- A drone's camera gimbal hangs from this part, which holds the pan motor and is itself carried by four soft dampers.
- Datum: the motor's mounting face, on the pan axis; z is up and the motor hangs below.
- Motor: 42 mm across, pilot 20 mm, four M2.5 threads on a 28 mm circle; leads leave 15 mm from the axis.
- Dampers: 13 mm across, at x ±41 and y ±22 mm. Their lower faces have M3 threads and lie at z −4.
- The motor's drive board, 38 mm across, lies above, with screws at x ±16 mm and parts on its upper side.
- A lug turns with the gimbal, 22 to 29 mm from the axis, 7.2 mm wide, its top at z −11.6. It points back at rest and must be stopped after 165° either way.
- About 1.04 kg hangs on the motor, with jolts of 80 N.
- Rain comes from the side. 200 a year.

The motor needs a stiff, true seat, and everything else can be thin. I mill the part from 6061-T6: the board's side first, then the motor's cup with its seat and pilot bore in one set-up.

The seat is 4 mm thick over 37.5 mm. Around it the roof is only a 1.2 mm web. A 50 mm square skirt, 1.8 mm thick, reaches 11 mm down past the motor's joint and shields it from rain.

Four ears, 3 mm thick and 12 mm wide, reach out to the dampers. Each takes 20 N in a jolt, and 20 N × 15 mm / 18 mm³ gives 17 MPa.

A tooth on the skirt's front edge, 5 mm wide and 3 mm high, stands in the lug's path and stops it at both ends. Two posts lift the drive board by 2.5 mm, clear of the motor's screw heads.

CAD program (build123d, mm):

```python
"""Gimbal base. The motor's mounting face, the brief's datum, lies at z = 101 here; the front is toward -y."""

from functools import cache
from math import cos, radians, sin
from build123d import *

HUB_Z = 176
GIMBAL_Z = 61
PAN_TOOTH = 5
PAN_TOOTH_H = 3
GM_STATOR_PCD = 28
GM_STATOR_PILOT = 20
GM_LEAD_R = 15
SEAT_T = 4
PAN_FACE = 101
DRIVE_HOLE_X = 16
DRIVE_LIFT = 2.5
HANGER_T = 4
DAMPERS = [(x, y) for x in (-41, 41) for y in (-22, 22)]
DAMPER_H = 14
BASE, BASE_SKIRT, BASE_WALL, BASE_EAR_T = 50, 11, 1.8, 3
BASE_SEAT_D, BASE_WEB = 37.5, 1.2  # round the pan motor's seat the roof is a web, for lightness
LEAD_IN = 0.3
CLEAR = {2: 2.4, 2.5: 2.9, 3: 3.4, 4: 4.5, 5: 5.5}
UP = (Align.CENTER, Align.CENTER, Align.MIN)
DOWN = (Align.CENTER, Align.CENTER, Align.MAX)
X = Vector(1, 0, 0)
Z = Vector(0, 0, 1)
SIDES = (-1, 1)


def facing(way, points):
    """A place at each point, with its z along way."""
    return [Plane(origin=p, z_dir=way).location for p in points]


def level(points, z, way=Z):
    return facing(way, [(x, y, z) for x, y in points])


def both_sides(points):
    return [(s * x, y) for x, y in points for s in SIDES]


def bolt_circle(d, count=4, start=45):
    return [(d / 2 * cos(radians(start + 360 * k / count)), d / 2 * sin(radians(start + 360 * k / count))) for k in range(count)]


def holes(places, d, depth):
    with Locations(*places):
        Cylinder(d / 2, depth, align=DOWN, mode=Mode.SUBTRACT)


def posts(places, d, height, mode=Mode.ADD):
    with Locations(*places):
        Cylinder(d / 2, height, align=UP, mode=mode)


def lead_in(places, d):
    """The chamfer at the mouth of a bore."""
    with Locations(*places):
        Cone(d / 2, d / 2 + LEAD_IN, LEAD_IN, align=DOWN, mode=Mode.SUBTRACT)


def disc(d, z0, z1, mode=Mode.ADD):
    posts([Pos(0, 0, z0)], d, z1 - z0, mode)


def block(xs, ys, zs, mode=Mode.ADD):
    with Locations((sum(xs) / 2, sum(ys) / 2, sum(zs) / 2)):
        Box(*(abs(b - a) for a, b in (xs, ys, zs)), mode=mode)


def patch(xs, ys, r=0):
    with BuildSketch(mode=Mode.PRIVATE) as sketch, Locations((sum(xs) / 2, sum(ys) / 2)):
        Rectangle(abs(xs[1] - xs[0]), abs(ys[1] - ys[0]))
        if r:
            fillet(sketch.vertices(), r)
    return sketch.sketch


def span(size, middle=0):
    return (middle - size / 2, middle + size / 2)


PAN_MOTOR = Plane((0, 0, PAN_FACE), x_dir=-X, z_dir=-Z).location  # on the gimbal's base
DRIVE_HOLES = both_sides([(DRIVE_HOLE_X, 0)])
STATOR_HOLES = bolt_circle(GM_STATOR_PCD)
LEAD_HOLE = 5


def stator_seat(motor):
    """Pilot bore, screw holes and lead hole in the wall that a gimbal motor is screwed to."""
    holes([motor], GM_STATOR_PILOT, SEAT_T)
    lead_in([motor], GM_STATOR_PILOT)
    holes([motor * Pos(x, y) for x, y in STATOR_HOLES], CLEAR[2.5], SEAT_T)
    holes([motor * Pos(0, -GM_LEAD_R)], LEAD_HOLE, SEAT_T)


BASE_EAR_TOP, BASE_RIM, BASE_ROOF = HUB_Z - HANGER_T - DAMPER_H - GIMBAL_Z, PAN_FACE - BASE_SKIRT, PAN_FACE + SEAT_T - BASE_WEB


@cache
def make_gimbal_base():
    with BuildPart() as base:
        with BuildSketch(Plane.XY.offset(BASE_RIM)):
            RectangleRounded(BASE, BASE, 8)
        extrude(amount=BASE_SKIRT + SEAT_T)
        with BuildSketch(Plane.XY.offset(BASE_EAR_TOP)):  # ears under the dampers
            x, y = DAMPERS[-1]
            RectangleRounded(2 * x + 12, 2 * y + 12, 6)
            with Locations(*both_sides([(x + 6, 0)])):
                RectangleRounded(2 * (x + 5 - BASE / 2), 2 * y - 12, 8, mode=Mode.SUBTRACT)
        extrude(amount=-BASE_EAR_T)
        extrude(Pos(0, 0, BASE_ROOF) * patch(*[span(BASE - 2 * BASE_WALL)] * 2, 6.5), BASE_ROOF - BASE_RIM, dir=-Z, mode=Mode.SUBTRACT)
        disc(BASE_SEAT_D, PAN_FACE, BASE_ROOF)
        block(span(PAN_TOOTH), (-BASE / 2, BASE_WALL - BASE / 2), (BASE_RIM - PAN_TOOTH_H, BASE_RIM))  # the pan stop
        posts(level(DRIVE_HOLES, PAN_FACE + SEAT_T), 5.5, DRIVE_LIFT)
        stator_seat(PAN_MOTOR)
        holes(level(DRIVE_HOLES, PAN_FACE + SEAT_T + DRIVE_LIFT), 2.5, SEAT_T + DRIVE_LIFT)
        holes(level(DAMPERS, BASE_EAR_TOP), CLEAR[3], BASE_EAR_T)
    return base.part


result = make_gimbal_base()
```
